- Hides the screws of a robot arm's joint and closes the gap where two links meet.
- The links end in collars 63.4 mm across that face each other 0.6 mm apart and turn against each other.
- Measured from the middle of that gap, each collar is 11 mm long and ends at a shoulder 65 mm across. Countersunk screws lie 5.5 mm out, 0.2 mm below the surface.
- The ring goes on last, when both links are already joined, and must come off again for service without tools.
- It carries no load and must not brake the joint.
- Eighteen a year, painted to match the links.

With both links in place nothing can slide on from an end, so the ring is a band with one slit of 0.8 mm, bent open and passed over the collars from the side. Its wall is 1.3 mm. To let 63 mm through, the band opens from a radius of about 32 to 44 mm, which strains its surface by only 0.5%. PA12 springs back from that.

Its bore is 63.6 mm, 0.2 mm over the collars, so it lies loosely and lets them turn. It is 21.6 mm long, which leaves 0.2 mm to each shoulder; the shoulders keep it in place without a fastener. Outside it is 66.2 mm, 0.6 mm proud of the links all round, with small chamfers.

Powder printing makes the slit along with the band, and eighteen a year would not pay for a mould.

CAD program (build123d, mm):

```python
"""Small joint ring."""

from collections import namedtuple
from build123d import *

Collar = namedtuple("Collar", "drive d link band screws")  # diameters of the drive, the collar, the link beside it and the joint ring
COLLARS = {"large": Collar(74.5, 81, 83, 84.2, 6), "small": Collar(58, 63.4, 65, 66.2, 4)}
COLLAR_L = 11
RING_PLAY, RING_END, RING_SLIT = 0.2, 0.2, 0.8


def drill(bores):
    """Takes the holes out of the part that is being built."""
    cutters = []
    for b in bores:
        r = (b.thread or b.d) / 2
        side = [(b.head[0] / 2, 0), (b.head[0] / 2, b.head[1]), (r, b.head[1])] if b.head else [(b.sunk / 2, 0), (r, b.sunk / 2 - r)] if b.sunk else [(r, 0)]
        side += [(r, b.tapped), (b.d / 2, b.tapped), (b.d / 2, b.depth), (0, b.depth + 0.18 * b.d)] if b.blind else [(r, b.depth), (0, b.depth)]
        half = Face(Wire.make_polygon([(u, 0, v) for u, v in [(0, 0), *side]]))
        cutters.append(Plane(b.at, z_dir=b.along) * Solid.revolve(half, 360, Axis.Z))
    if cutters:
        add(cutters, mode=Mode.SUBTRACT)


def corners(outline):
    """An outline of (diameter, z) or (diameter, z, chamfer) as (radius, z), with its chamfers cut."""
    points, out = [Vector(p[0] / 2, p[1]) for p in outline], []
    for k, p in enumerate(points):
        c = outline[k][2] if len(outline[k]) > 2 else 0
        out += [p + (q - p).normalized() * c for q in (points[k - 1], points[(k + 1) % len(points)])] if c else [p]
    return [(round(p.X, 4), round(p.Y, 4)) for p in out]


def turned(outline, bores=()):
    """A piece revolved about z, and drilled."""
    with BuildPart() as piece:
        with BuildSketch(Plane.XZ):
            Polygon(*corners(outline), align=None)
        revolve(axis=Axis.Z)
        drill(bores)
    return piece.part


def block(x0, x1, y0, y1, z0, z1):
    return Solid.make_box(x1 - x0, y1 - y0, z1 - z0, Plane((x0, y0, z0)))


size = "small"
z0 = None

c, z1 = COLLARS[size], COLLAR_L - RING_END
z0 = -z1 if z0 is None else z0
with BuildPart() as piece:
    add(turned([(c.d + RING_PLAY, z0), (c.band, z0, 0.3), (c.band, z1, 0.3), (c.d + RING_PLAY, z1)]))
    add(block(0, c.band, -RING_SLIT / 2, RING_SLIT / 2, -COLLAR_L, COLLAR_L), mode=Mode.SUBTRACT)

result = piece.part
```
